- Turns the leg of a walking toy. Four per toy, 200,000 a year, all alike.
- Sits on a 1.5 mm knurled shaft end whose shoulder is 5.7 mm from the toy's mid-plane. The shaft's tip is riveted over the crank at 6.61.
- Carries a pin with a 1.3 mm shank, 2.5 mm from the shaft's axis. The pin's rivet head, 0.3 high, is on the inner side; the motor plate's outer face is at 5.11.
- The leg's inner face is at 7.2.
- All four cranks must be set to the same level line during pressing, whatever angle the shafts have stopped at. The motor plate has a 1.2 mm hole for this, 2.6 mm from the shaft's axis.
- Nearest shaft beside it: 3.2 mm diameter, 12 mm away.
- Load: up to 15.4 N mm, or 6.2 N at the pin.

Setting the angle is the main problem, since the shaft end is round. The crank therefore has its own 1.2 mm hole, 2.6 mm from the axis and opposite the pin. A pin pushed through it into the motor plate's hole holds the crank level while it is pressed on.

It is a plain disc of DC01 steel, pierced and blanked, then zinc plated. It is 0.91 mm thick, which fills the space between shoulder and rivet. The 8.4 mm diameter leaves 1 mm of metal outside both outer holes, more than the sheet's thickness, so the punch doesn't tear the edge.

The 1.45 mm bore is a press fit on the knurl. The pin's hole is 1.34 mm, so the shank drops in and fills it when riveted. The direct force presses on it with only 6.2 / (1.3 × 0.91) = 5 MPa.

CAD program (CadQuery, mm):

```python
"""Crank. While it is pressed on, a pin through its setting hole and the motor plate's holds it level: that times all four.
The origin is on the shaft's axis at its shoulder, 5.7 mm from the toy's mid-plane; z points outward, to the leg."""

import cadquery as cq

GRIP = 0.05  # interference of a press fit
CRANK_SEAT_D = 1.5
THROW = 2.5
CRANK_D = 8.4
CRANK_T = 0.91
SETTING_D, SETTING_AT = 1.2, 2.6  # holes for the pins that time the cranks
RIVET_D = 1.3

crank = (
    cq.Workplane("XY")
    .circle(CRANK_D / 2)
    .circle((CRANK_SEAT_D - GRIP) / 2)
    .moveTo(THROW, 0)
    .circle(RIVET_D / 2 + 0.02)
    .moveTo(-SETTING_AT, 0)
    .circle(SETTING_D / 2)
    .extrude(CRANK_T)
)

result = crank
```
